At each end of its stroke an air cylinder's piston needs a soft stop. It sits in an annular seat in the end cap. With z = 0 at the seat's floor, the seat is 2.5 mm deep and 45 mm across, widened to 46 for the lowest 1 mm. Its middle is taken by a boss of 22 mm at one end and a hole of 23.6 mm at the other.

The piston's flat face should touch at z = 4 and must be stopped before z = 2.5. The blow is 1.3 J with 3.1 kN of air force behind it, at 0 to 80 °C.

Air enters the chamber outside the stop and must reach the whole piston face while it rests there. The stop has to stay in place without tools or glue. We need 4,000 a year.

There are 1.5 mm in which to stop 1.3 J against the air, so the mean force is at least 1.3 / 0.0015 + 3,117 = 4.0 kN. That wants a tough, stiff rubber: TPU of 90 Shore A, which can be injection moulded in one shot.

The ring is 42 by 25 mm and 4 thick. Outside it the seat leaves 1.5 mm all round. The rubber bulges into that room first, then fills it and stiffens, which guards the last of the travel. Both walls slope by 0.5 mm towards the crown, which also frees it from the mould.

A foot 46 mm across and 1 mm thick snaps under the seat's 45 mm lip and holds the ring. Four radial slots, 2 mm wide at the floor and 1.5 deep, cross the crown and let air through to the middle of the piston. Whether it lasts at 80 °C must be tested.

The model, in CadQuery:

```python
"""Bumper. The rim of its foot snaps into the cap; the tapered crown takes the blow."""

import cadquery as cq

LEAD_IN = 0.5
BUMPER_OD, BUMPER_ID, BUMPER_T = 42, 25, 4
BUMPER_SEAT_D, BUMPER_SEAT_L = 45, 2.5  # leaves the ring room to bulge, and stiffens it once that is filled
BUMPER_BEAD, BUMPER_BEAD_T = 0.5, 1
BUMPER_VENTS, BUMPER_VENT_W, MOULD_DRAFT = 4, 2, 10  # let air reach the whole piston face
BUMPER_PROUD = BUMPER_T - BUMPER_SEAT_L
BUMPER_FOOT_D = BUMPER_SEAT_D + 2 * BUMPER_BEAD


def half_section(*points):
    """A sketch through (diameter, z) points, to be revolved about Z."""
    return cq.Workplane("XZ").polyline([(d / 2, z) for d, z in points]).close()


bumper = half_section(
    (BUMPER_ID, 0), (BUMPER_FOOT_D, 0), (BUMPER_FOOT_D, BUMPER_BEAD_T), (BUMPER_OD, BUMPER_BEAD_T),
    (BUMPER_OD - 2 * LEAD_IN, BUMPER_T), (BUMPER_ID + 2 * LEAD_IN, BUMPER_T),
).revolve(360, (0, 0, 0), (0, 1, 0))

vents = (
    cq.Workplane("XY")
    .workplane(offset=BUMPER_SEAT_L)
    .polarArray((BUMPER_OD + BUMPER_ID) / 4, 0, 360, BUMPER_VENTS)
    .rect(BUMPER_OD - BUMPER_ID, BUMPER_VENT_W)
    .extrude(BUMPER_PROUD, taper=-MOULD_DRAFT)
)

result = bumper.cut(vents)
```
